A small brushed motor drives each wheel of a robot vacuum through a gear train. I need the first pinion; with two per robot that makes 100,000 a year.

Measured from the motor's face:
- The shaft is 2.0 mm in diameter with a flat 0.3 mm deep, from 2.3 to 6.2 mm.
- The mating gear is acetal, with 48 teeth, module 0.5, 20 degrees and profile shift −0.3. Its teeth lie from 2.7 to 5.9 mm, and the centres are 15 mm apart.
- A fixed collar, 7 mm outside and 4.6 mm inside, ends at 6.6 mm.

The reduction is 4:1. Torque is 4 mN m in normal running and 16 mN m at the current limit, at up to 5,000 rpm in both directions. The case is closed and the wheel must run quietly on a wooden floor.

A 4:1 step from 48 teeth means 12 teeth. So few would be undercut at standard proportions. They need a shift of about 0.3, which also balances the gear's −0.3 and keeps the 15 mm centres.

I mould it in PA6, since unlike plastics wear less against each other than acetal on acetal. At the limit the tooth force is 16/3 = 5.3 N over 3.2 mm of face. With a form factor of 0.3 that is about 11 MPa.

The bore is 1.96 mm with a matching flat, so it presses onto the shaft. The 0.04 mm of interference stretches the bore by 2 percent, which PA6 tolerates, with 1.5 mm of wall below the tooth roots. The flat carries the torque, so the press only has to hold it in place.

It runs from 2.3 to 6.0 mm and overlaps the gear at both ends. Should it creep outward, the collar stops it after 0.6 mm, with 3 mm of the teeth still in mesh.

The part in build123d (millimetres):

```python
"""Wheel pinion."""

from math import acos, cos, degrees, pi, radians, sin, tan
from build123d import *

DRAFT = 0.6
WHEEL_STAGES = [(0.5, 12, 48), (0.6, 12, 48), (0.8, 12, 38)]  # module, pinion, wheel: 50.7:1
SHIFT, BACKLASH = 0.3, 0.1
PINION_TOP = 6


def polar(r, angle, at=(0, 0)):
    return at[0] + r * cos(radians(angle)), at[1] + r * sin(radians(angle))


def rect(x0, x1, y0, y1, r=0):
    with BuildSketch() as sketch:
        with Locations(((x0 + x1) / 2, (y0 + y1) / 2)):
            RectangleRounded(abs(x1 - x0), abs(y1 - y0), r) if r else Rectangle(abs(x1 - x0), abs(y1 - y0))
    return sketch.sketch


def disc(d, *centres):
    with BuildSketch() as sketch:
        with Locations(*(centres or [(0, 0)])):
            Circle(d / 2)
    return sketch.sketch


def joined(*sketches):
    with BuildSketch() as sketch:
        for one in sketches:
            add(one)
    return sketch.sketch


def teeth(module, count, shift, phase=0):
    """Involute spur teeth, 20 degrees; one tooth points at the angle phase."""
    pressure, pitch = radians(20), module * count / 2
    base, root, tip = pitch * cos(pressure), pitch - module * (1.25 - shift), pitch + module * (1 + shift)
    involute = lambda a: tan(a) - a
    half = lambda r: degrees((pi / 2 + 2 * shift * tan(pressure) - BACKLASH) / count + involute(pressure) - involute(acos(min(base / r, 1))))
    start = max(base, root)
    radii, edges = (start, (start + tip) / 2, tip), []
    for k in range(count):
        middle = phase + k * 360 / count
        for side in (-1, 1):
            edges.append(Edge.make_three_point_arc(*(polar(r, middle + side * half(r)) for r in radii)))
            if root < start:
                edges.append(Edge.make_line(*(polar(r, middle + side * half(start)) for r in (root, start))))
        edges.append(Edge.make_line(polar(tip, middle - half(tip)), polar(tip, middle + half(tip))))
        edges.append(Edge.make_line(polar(root, middle + half(start)), polar(root, middle + 360 / count - half(start))))
    return joined(Face(Wire.combine(edges)[0]))


def drafted(sketch, base, tip, draft=DRAFT, plane=Plane.XY):
    """The sketch extruded from base to tip, narrowing by the draft."""
    way = plane.z_dir * (1 if tip > base else -1)
    neutral, solids = Plane(plane.origin + plane.z_dir * base, z_dir=way), []
    for face in sketch.faces():
        solid = Solid.extrude(plane.offset(base) * face, way * abs(tip - base))
        solids.append(solid.draft([f for f in solid.faces() if abs(f.normal_at().dot(way)) < 0.5], neutral, draft) if draft else solid)
    return Part(solids)


def pad(sketch, base, tip, draft=DRAFT, plane=Plane.XY):
    add(drafted(sketch, base, tip, draft, plane))


def d_cut(d):
    """A motor shaft's section, with a flat 0.3 deep."""
    return disc(d) - rect(d / 2 - 0.3, d, -d, d)


stage = WHEEL_STAGES[0]
z0 = 2.3
z1 = PINION_TOP
shaft = 2
phase = 0

with BuildPart() as gear:
    pad(teeth(stage[0], stage[1], SHIFT, phase) - d_cut(shaft - 0.04), z0, z1, 0)

result = gear.part
```
